- The face of a charging station's head: it shows a display, keys and lamps, and closes the electronics room.
- Datum: middle of the lower front edge of the rear housing's room; X right, Y up, Z forward.
- Housing: room 176 mm wide, arched to Y 368, with a side box to X 158. Seal gap 2 mm. Eight screw posts at X ±73 end at Z 20, above Y 260 at Z 14; three in the box end at Z -7.5.
- Post: opening ±87 mm; its front, to be met flush, has a 340 mm radius and peaks at Z 43. Guide grooves take a flange 190 mm wide and 3 mm thick.
- Display: picture 115.2 × 86.4 mm at Y 197, under a lens 127 × 98 mm with its front at Z 22.
- Five keys, 25 mm apart at Y 125, on a rubber mat with its front at Z 32.1.
- Card reader and antenna work through the panel.
- Cap: starts at Y 261, leans back to Z 40 at Y 368, and hooks on at X ±86.4, Y 155, Z 17.
- Outdoors; 4,000 a year.

A card reader and an antenna must work through this face, which rules out metal. Flame-retardant PC-ABS, moulded 3 mm thick, also suits the mains room behind it; the grade must be UV-stabilised, as the face stands in the sun.

The face follows the post's 340 mm radius. It is 173 mm wide at its root and, with 1° of draft, 172 mm at the front, 1 mm clear of the opening on each side. Above Y 260 it steps back 6 mm, so it stays 3 to 5 mm behind the leaning cap.

The display is flat, so a recess with sloping sides leads down to a flat frame. The lens is bonded behind this frame on a border almost 6 mm wide.

A collar round each key hole presses 0.4 mm into the rubber mat and keeps rain out. Bosses carry display, key board and reader from behind, so no screw shows in front. Ribs across the bow stiffen it.

Two of the key board's holes, at X ±58.5, are too shallow for its 2.9 × 8 mm screws: they are 5.4 mm deep, as the face curves back there, and the screws reach 6.4 mm past the 1.6 mm board. These two places get screws 6.5 mm long, which reach 4.9 mm.

The flange widens to a plate over the side box. A 4 mm stud on each side holds the cap; two small slides form the studs.

The model, in build123d:

```python
"""Front panel."""

from math import asin, degrees, radians, sqrt, tan
from build123d import *

SIDES = (1, -1)
WALL = 3
DRAFT = 1
RIB = 1.8
RIB_DRAFT = 0.6
LOW = (Align.CENTER, Align.CENTER, Align.MIN)
PILOT = {2.9: 2.3, 3.5: 2.8, 4.2: 3.3}  # thread-forming screws
BOSS = {2.9: 6.4, 3.5: 7.5, 4.2: 8.4}
FRONT_Y = -63
FRONT_R = 340
PART_Y = -20
APEX = PART_Y - FRONT_Y
FACE_HALF, FACE_H, BROW_STEP = 86.5, 260, 6
ROOM_HALF = 88
ROOM_H = 343
ROOM_ARCH = 25
FLANGE = 7
GASKET_T = 2
EAR_X = 158
EAR_Y0 = 183
EAR_Y1 = 268
EAR_FLANGE = 2
HEAD_SCREWS = [(s * 73, y) for y in (16, 105, 285, 333) for s in SIDES]
EAR_SCREWS = [(143, 253), (149, 212), (102, 197)]
EAR_BOSS = -7.5
HEAD_POST = 20
SCREEN_Y, SCREEN_W, SCREEN_H, SCREEN_Z = 197, 115.2, 86.4, 20
BEZEL_Y, BEZEL_W, BEZEL_H, BEZEL_SLOPE, BEZEL_R, BEZEL_T = 194.5, 156, 114, 10, 5, 2.5
LENS_T = 2
DISPLAY_EARS = (-2, -3.5)
DISPLAY_SCREWS = [(a * 66, BEZEL_Y + b * 63) for a in SIDES for b in SIDES]
KEY_Y, KEY_PITCH, KEY_D, KEY_DISH = 125, 25, 10, 14
KEYPAD_T = 2.1
KEYPAD_SQUEEZE = 0.4
KEY_COLLAR = (13, 16.6)
KEYS = [(k * KEY_PITCH, KEY_Y) for k in range(-2, 3)]
LIGHTS = [(-28, 76), (-9.5, 81), (9.5, 81), (28, 76), (-55, 108), (44, 108), (55, 108)]
LIGHT_D = 3
KEY_BOARD_Y, KEY_BOARD_Z, KEY_BOARD = 102, 30, (125, 66)
KEY_SCREWS = [(x + KEY_PITCH / 2, 0) for x, y in KEYS[:-1]]  # between the keys, so that the board keeps the mat squeezed
KEY_BOARD_HOLES = [(s * x, y) for x, y in ((46, -21), (58.5, 13)) for s in SIDES] + [(x, KEY_Y - KEY_BOARD_Y) for x, y in KEY_SCREWS]  # the outermost two take screws 6.5 long
READER_Y, READER_Z, READER_HOLES = 43, 31, [(s * 38, 0) for s in SIDES]
STUD_Y, STUD_Z, STUD_D, STUD_TIP = 155, 17, 4, 87.6  # studs for the cap's tabs
PANEL_TIES, PANEL_TIE_Z = [(s * 36, 270) for s in SIDES], 16  # bosses inside the brow for two cable-tie saddles


def lean(length, angle=DRAFT):
    return length * tan(radians(angle))


def face_z(x):
    """Height of the head's curved face over the housing's rim."""
    return APEX - FRONT_R + sqrt(FRONT_R ** 2 - x ** 2)


def shifted(places, dx, dy):
    return [(x + dx, y + dy) for x, y in places]


def block(x0, x1, y0, y1, z0, z1, mode=Mode.ADD):
    with Locations(((x0 + x1) / 2, (y0 + y1) / 2, (z0 + z1) / 2)):
        Box(abs(x1 - x0), abs(y1 - y0), abs(z1 - z0), mode=mode)


def rounds(places, z0, z1, d, mode=Mode.ADD):
    with Locations(*[(p if isinstance(p, Location) else Pos(*p)) * Pos(0, 0, (z0 + z1) / 2) for p in places]):
        Cylinder(d / 2, abs(z1 - z0), mode=mode)


def holes(places, z0, z1, d):
    rounds(places, z0, z1, d, Mode.SUBTRACT)


def bosses(places, root, tip, d, mode=Mode.ADD, draft=RIB_DRAFT):
    """Drafted bosses or cored holes, d across at the tip."""
    radii = (d / 2 + lean(abs(tip - root), draft), d / 2)[::1 if tip > root else -1]
    with Locations(*[(p if isinstance(p, Location) else Pos(*p)) * Pos(0, 0, min(root, tip)) for p in places]):
        Cone(*radii, abs(tip - root), align=LOW, mode=mode)


def pilots(places, mouth, floor, screw):
    """Cored holes for thread-forming screws."""
    bosses(places, mouth, floor, PILOT[screw] - 2 * lean(abs(floor - mouth), 0.5), Mode.SUBTRACT, 0.5)


def rect(x0, x1, y0, y1, r=0):
    with BuildSketch() as sketch:
        with Locations(((x0 + x1) / 2, (y0 + y1) / 2)):
            Rectangle(abs(x1 - x0), abs(y1 - y0))
        if r:
            fillet(sketch.vertices(), r)
    return sketch.sketch


def outline(points, r=0):
    area = sum(a[0] * b[1] - a[1] * b[0] for a, b in zip(points, [*points[1:], points[0]]))
    with BuildSketch() as sketch:
        Polygon(*(points if area > 0 else points[::-1]), align=None)
        if r:
            fillet(sketch.vertices(), r)
    return sketch.sketch


def drawn(sketch, root, tip, draft=DRAFT, mode=Mode.ADD, on=Plane.XY):
    """Extrudes a sketch from root to tip, narrowing toward the tip."""
    plane = on.offset(root)
    extrude(plane * sketch, abs(tip - root), dir=plane.z_dir * (1 if tip > root else -1), taper=draft, mode=mode)


def ribs(lines, root, tip, t=RIB, mode=Mode.ADD):
    """Drafted ribs, t thick at the root, each from one (x, y) to another."""
    for start, end in lines:
        run = Vector(end) - Vector(start)
        drawn(rect(0, run.length, -t / 2, t / 2), root, tip, RIB_DRAFT, mode, Plane(start, x_dir=run, z_dir=(0, 0, 1)))


def head_outline(grow, ear=None, half=ROOM_HALF):
    """The sealed room with its arched top; with ear, the side box too, grown by that much."""
    x = half + grow
    with BuildSketch() as sketch:
        with BuildLine():
            Polyline((-x, ROOM_H + grow * 0.6), (-x, -grow), (x, -grow), (x, ROOM_H + grow * 0.6))
            ThreePointArc((x, ROOM_H + grow * 0.6), (0, ROOM_H + ROOM_ARCH + grow), (-x, ROOM_H + grow * 0.6))
        make_face()
        fillet(sketch.vertices().group_by(Axis.Y)[-1], 10 + grow)
        fillet(sketch.vertices().group_by(Axis.Y)[0], max(2 + grow, 1.5))
        if ear is not None:
            add(ear_outline(ear))
    return sketch.sketch


def ear_outline(grow):
    return rect(70, EAR_X + grow, EAR_Y0 - grow, EAR_Y1 + grow, 5 + grow)


def bowed(profile):
    """What lies behind the curved face; profile is (depth under the face, Y) from the bottom up."""
    with BuildPart() as solid:
        points = [(0, profile[0][1]), *[(FRONT_R - depth, y) for depth, y in profile], (0, profile[-1][1])]
        revolve(Pos(0, 0, APEX - FRONT_R) * outline(points), Axis((0, 0, APEX - FRONT_R), (0, -1, 0)), 180)
    return solid.part


def behind(depth):
    return bowed([(depth, -300), (depth, 400)])


def panel_body(inset):
    """The face, with a bevel at its foot, and the brow that steps back under the cap."""
    with BuildPart() as body:
        drawn(head_outline(-inset, half=FACE_HALF), GASKET_T, APEX + 1)
        add(bowed([(inset + 4, -3), (inset, 9), (inset, FACE_H - inset), (inset + BROW_STEP, FACE_H - inset + 0.5), (inset + BROW_STEP, 400)]), mode=Mode.INTERSECT)
    return body.part


def bezel_outline(grow):
    return rect(-BEZEL_W / 2 - grow, BEZEL_W / 2 + grow, BEZEL_Y - BEZEL_H / 2 - grow, BEZEL_Y + BEZEL_H / 2 + grow, BEZEL_R + grow)


seat = SCREEN_Z + LENS_T
bezel = seat + BEZEL_T
with BuildPart() as well:  # the display's recess
    drawn(bezel_outline(BEZEL_T), APEX + 0.5, seat, BEZEL_SLOPE)
    add(behind(1), mode=Mode.INTERSECT)
with BuildPart() as arches:  # ribs across the bowed face and the brow
    for y, tip in ((HEAD_SCREWS[0][1], HEAD_POST + 6), (KEY_BOARD_Y - KEY_BOARD[1] / 2 - 2, KEY_BOARD_Z + 2), (HEAD_SCREWS[4][1], HEAD_POST)):
        ribs([((-FACE_HALF, y), (FACE_HALF, y))], APEX, tip)
    add(panel_body(WALL / 2), mode=Mode.INTERSECT)
with BuildPart() as collars:  # seal on the keypad's mat, round each key
    bosses(KEYS, APEX, KEY_BOARD_Z + KEYPAD_T - KEYPAD_SQUEEZE, KEY_COLLAR[1])
    bosses(KEYS, KEY_BOARD_Z, APEX, KEY_COLLAR[0] - 0.2, Mode.SUBTRACT)
    add(behind(WALL / 2), mode=Mode.INTERSECT)
with BuildPart() as panel:
    add(panel_body(0))
    drawn(head_outline(FLANGE, EAR_FLANGE), GASKET_T, GASKET_T + WALL, 0)
    add(panel_body(WALL), mode=Mode.SUBTRACT)
    add([well.part, arches.part, collars.part])
    for places, tip, screw in ((HEAD_SCREWS, HEAD_POST, 4.2), (DISPLAY_SCREWS, SCREEN_Z + DISPLAY_EARS[0], 2.9), (PANEL_TIES, PANEL_TIE_Z + BROW_STEP, 2.9),
                               (shifted(KEY_BOARD_HOLES, 0, KEY_BOARD_Y), KEY_BOARD_Z, 2.9), (shifted(READER_HOLES, 0, READER_Y), READER_Z, 2.9)):
        for x, y in places:
            root, place = face_z(x) - WALL / 2, Pos(x, y, -BROW_STEP * (y > FACE_H))
            bosses([place], root, tip, 2 * screw)
            pilots([place], tip, root - 1, screw)
    ribs([EAR_SCREWS[:2], EAR_SCREWS[1:], (EAR_SCREWS[0], (FACE_HALF, EAR_SCREWS[0][1]))], GASKET_T, EAR_BOSS + 2)
    bosses(EAR_SCREWS, GASKET_T, EAR_BOSS, BOSS[4.2])
    holes(EAR_SCREWS, EAR_BOSS, GASKET_T + 1.1, PILOT[4.2])
    drawn(bezel_outline(0), APEX + 0.5, bezel, BEZEL_SLOPE, Mode.SUBTRACT)
    block(-SCREEN_W / 2, SCREEN_W / 2, SCREEN_Y - SCREEN_H / 2, SCREEN_Y + SCREEN_H / 2, seat, bezel, Mode.SUBTRACT)
    holes(KEYS, KEY_BOARD_Z, APEX, KEY_D + 0.4)
    dishes = [Pos(x, y, face_z(x)) * Rot(0, degrees(asin(x / FRONT_R)), 0) for x, y in KEYS]  # a shallow cone round each key
    bosses(dishes, 0.5, -lean((KEY_DISH - KEY_D + 1) / 2, 25), KEY_D - 1, Mode.SUBTRACT, 65)
    holes(LIGHTS, KEY_BOARD_Z, APEX, LIGHT_D + 0.1)
    rounds([Pos(0, STUD_Y, STUD_Z) * Rot(0, s * 90, 0) for s in SIDES], FACE_HALF - 1, STUD_TIP, STUD_D)

result = panel.part
```
